A servo motor's rotor core, 90 mm long, is built up from this sheet, which carries the magnets' flux and 18 N m at peak to a knurled 26.03 mm shaft. Round the core sit three rings of eight arc magnets, each 39 degrees wide, 3.2 mm thick and 25 mm in inner radius, and each ring must stand 5 degrees on from the last. The stator's sheets are pressed on the same machine and leave a 58 mm disc as scrap; 3.58 million pieces a year rule out stacking by hand.

The stator's scrap disc is large enough, so the rotor's sheet costs no extra steel. It is 50 mm across, or 52 mm over its nibs, which leaves 3 mm of the disc all round for the cut. It shares the stator's 0.5 mm M400-50A, finer than a rotor with nearly steady flux needs, but free.

Eight nibs, 2.4 mm wide, space the magnets. The gap between two arcs is 6 degrees at 25 mm, or 2.6 mm, so 0.1 mm is left on each side for adhesive. They stand only 1 mm high against 3.2 mm of magnet, so they bridge little flux.

Nine half-sheared pegs, 2 mm across and 0.3 mm high, lock each sheet into the next while still in the die. Nine is chosen for the skew: turning the stack by one peg is 40 degrees, and poles repeat every 45, so each ring lands 5 degrees off. But for the stack's last sheet, one shape serves all three rings. The 26 mm bore presses onto the knurl.

The part in FreeCAD (millimetres):

```python
"""Rotor lamination."""

import math
import FreeCAD as App
import Part
from FreeCAD import Vector

CORE_SEAT_D = 26
SHEET = 0.5
LOCK_D, LOCK_H = 2, 0.3
POLES, ROTOR_D, NIB_W, NIB_H, ROTOR_LOCKS, ROTOR_LOCK_CIRCLE = 8, 50, 2.4, 1, 9, 36


def polar(radius, degrees):
    return radius * math.cos(math.radians(degrees)), radius * math.sin(math.radians(degrees))


ROTOR_LOCK_PLACES = [polar(ROTOR_LOCK_CIRCLE / 2, 360 / ROTOR_LOCKS * k) for k in range(ROTOR_LOCKS)]


def rotor_outline():
    r = 0.3
    tip = ROTOR_D / 2 + NIB_H
    side = NIB_W / 2
    root = math.sqrt((ROTOR_D / 2) ** 2 - side ** 2)
    root_angle = math.degrees(math.asin(side / (ROTOR_D / 2)))
    bend = r * (1 - math.sqrt(0.5))

    # one nib on +X and the rim up to the next nib
    p1 = Vector(root, -side, 0)
    p2 = Vector(tip - r, -side, 0)
    p3 = Vector(tip, -side + r, 0)
    p4 = Vector(tip, side - r, 0)
    p5 = Vector(tip - r, side, 0)
    p6 = Vector(root, side, 0)
    rim_middle = Vector(*polar(ROTOR_D / 2, 180 / POLES), 0)
    rim_end = Vector(*polar(ROTOR_D / 2, 360 / POLES - root_angle), 0)
    pitch = [
        Part.LineSegment(p1, p2).toShape(),
        Part.Arc(p2, Vector(tip - bend, -side + bend, 0), p3).toShape(),
        Part.LineSegment(p3, p4).toShape(),
        Part.Arc(p4, Vector(tip - bend, side - bend, 0), p5).toShape(),
        Part.LineSegment(p5, p6).toShape(),
        Part.Arc(p6, rim_middle, rim_end).toShape(),
    ]

    edges = []
    for k in range(POLES):  # nibs space the magnets
        angle = 180 / POLES + 360 / POLES * k
        edges += [e.rotated(Vector(0, 0, 0), Vector(0, 0, 1), angle) for e in pitch]
    return Part.Face(Part.Wire(edges))


outline = rotor_outline()
locks = ROTOR_LOCK_PLACES

sheet = outline.extrude(Vector(0, 0, SHEET))
sheet = sheet.cut(Part.makeCylinder(CORE_SEAT_D / 2, SHEET + 2, Vector(0, 0, -1)))
for x, y in locks:
    sheet = sheet.cut(Part.makeCylinder(LOCK_D / 2, LOCK_H, Vector(x, y, 0)))
for x, y in locks:
    sheet = sheet.fuse(Part.makeCylinder(LOCK_D / 2, LOCK_H, Vector(x, y, SHEET)))

result = sheet.removeSplitter()
Part.show(result)
```
